- Carries the flight controller above the power board in a drone's hub, and steadies the battery leads.
- Datum: hub centre; y to the rear.
- Supports: four M3 standoffs at (±40, ±40).
- Flight controller: 64 × 44, 60 g, centred at y = 8, on four 10 mm gel pads at (±25, −7) and (±25, 23).
- Four 5 mm battery leads rise from the board at x = ±7 and ±21, y = −26. They bend forward just above the deck and need holding near y = −50, against tugs when the battery is plugged in.
- Motor leads loop upward all round, 68 from the centre.
- Must not conduct: bare solder joints lie 12 below.
- 120 a year.

The deck bears only 60 g and an occasional pull on the leads, and it lies over live joints. Phenolic laminate insulates, and a 2 mm sheet is stiff enough between posts 80 mm apart. Routing cuts outline and holes in one setting without a tool to pay for.

- The main area is 92 mm square, which leaves 6 mm from post centre to edge.
- A window of 58 × 25 mm lets all four leads rise and bend. It ends at y = −18, clear of the front gel pads.
- A tongue 68 mm wide runs forward to y = −57, beneath the leads.
- Four 4.5 mm holes in the tongue take two cable ties, each round a pair of leads. A tug then ends at the deck and not at the solder.
- The tongue's rounded corners stay about 65 mm from the centre, inside the ring of motor leads.

CAD program (build123d, mm):

```python
"""Avionics deck. The battery leads rise through the window, and are tied down on the tongue."""

from build123d import *

SIDES = (1, -1)
CLEAR = {3: 3.4, 4: 4.5}
THIN_T = 2
LEAD_D = 5
BOARD_POSTS = [(s * 40, t * 40) for s in SIDES for t in SIDES]
INLET_X = (-21, -7, 7, 21)
DECK, DECK_TONGUE, DECK_WINDOW, DECK_WINDOW_Y = 92, (68, -57), (58, 25, 5), -30.5
TIE_Y = -50
TIE_T = 1
TIE_HOLE = 4.5


def outline(corners, plane=Plane.XY):
    """A sketch through corners (x, y, radius)."""
    with BuildSketch() as flat:
        with BuildLine():
            Polyline(*[c[:2] for c in corners], close=True)
        make_face()
        for x, y, r in corners:
            if r:
                fillet(flat.vertices().sort_by_distance((x, y, 0))[0], r)
    face = flat.face()
    return plane * (face if face.normal_at().Z > 0 else -face)


TIE_X, TIE_SPAN = (INLET_X[2] + INLET_X[3]) / 2, INLET_X[3] - INLET_X[2] + LEAD_D

half, (width, front) = DECK / 2, DECK_TONGUE
side = [(width / 2, front, 4), (width / 2, -half, 2), (half, -half, 6), (half, half, 6)]
with BuildPart() as deck:
    extrude(outline([*side, *[(-x, y, r) for x, y, r in reversed(side)]]), THIN_T)
    with BuildSketch(), Locations((0, DECK_WINDOW_Y)):
        RectangleRounded(*DECK_WINDOW)
    extrude(amount=THIN_T, mode=Mode.SUBTRACT)
    with Locations(*BOARD_POSTS):
        Hole(CLEAR[3] / 2)
    with Locations(*[(s * TIE_X + t * (TIE_SPAN + TIE_T) / 2, TIE_Y) for s in SIDES for t in SIDES]):
        Hole(TIE_HOLE / 2)

result = deck.part
```
